A scrubber's 250 W induction motor has no frame of its own and needs a cylindrical housing that centres its parts. Heights are from the floor; angles are about the motor axis.

- Lower and upper end castings: faces at 139 and 280, each with a spigot of 134.94 mm diameter entering 5 mm.
- Stator: 135.09 mm diameter, from 168 to 233. It must be gripped so that it can't lift or chatter.
- Rotor air gap: 0.3 mm.
- Motor lead bush: 11 mm hole at -30°, height 254.
- Capacitor leads: grommet for an 8 mm hole at 0°, height 246.
- Earth screw M4 at 35°, height 254.
- Capacitor cover: two 3.5 mm tapping screws at 0°, heights 147 and 271.
- Outside diameter 145 mm at most, as cooling air is drawn up past it.
- Visible, and wetted by detergent.
- Yearly need: 1,500.

The housing is a plain tube, 141 mm long, whose bore does the real work. It has to grip the stator yet still slip over two spigots.

Stainless 304 stands the detergent and needs no paint. A brushed sheet 1.5 mm thick gives an outside of 138 mm. At this volume a deep-drawing tool is hard to justify. The blank is laser cut with all its holes, rolled, and butt welded along one seam.

Rolling alone scatters too much for the fit, so the welded tube is sized over a mandrel to 135 mm, -0.06 / +0.045. Against a stator of 135.09 mm this leaves 0.045 to 0.15 mm of interference. The 134.94 mm spigots range from a touching fit to 0.105 mm of play.

The holes are 11, 8 and 4.2 mm for bush, grommet and earth screw. Two of 2.8 mm let the tapping screws cut their own threads.

The part in CadQuery (millimetres):

```python
"""Shell."""

import cadquery as cq

SHELL_R = 69
SHELL_T = 1.5
SHELL_Z = 139
SHELL_TOP = 280
HUMP_Z = 209
HUMP_SCREW = 62
LEAD_Z, LEAD_ANGLE, BUSH_HOLE = 254, -30, 11
SHELL_BORE_R = SHELL_R - SHELL_T
SHELL_HOLES = {"lead": (LEAD_ANGLE, LEAD_Z, BUSH_HOLE), "grommet": (0, 246, 8), "earth": (35, LEAD_Z, 4.2),
               "upper": (0, HUMP_Z + HUMP_SCREW, 2.8), "lower": (0, HUMP_Z - HUMP_SCREW, 2.8)}  # angle, height, diameter


# Rolled, and butt welded at 90 degrees
shell = (
    cq.Workplane("XY", origin=(0, 0, SHELL_Z))
    .circle(SHELL_R)
    .circle(SHELL_BORE_R)
    .extrude(SHELL_TOP - SHELL_Z)
)
for angle, z, d in SHELL_HOLES.values():
    drill = (
        cq.Workplane("YZ", origin=(0, 0, z))
        .circle(d / 2)
        .extrude(SHELL_R + SHELL_T)
        .rotate((0, 0, 0), (0, 0, 1), angle)
    )
    shell = shell.cut(drill)

result = shell
```
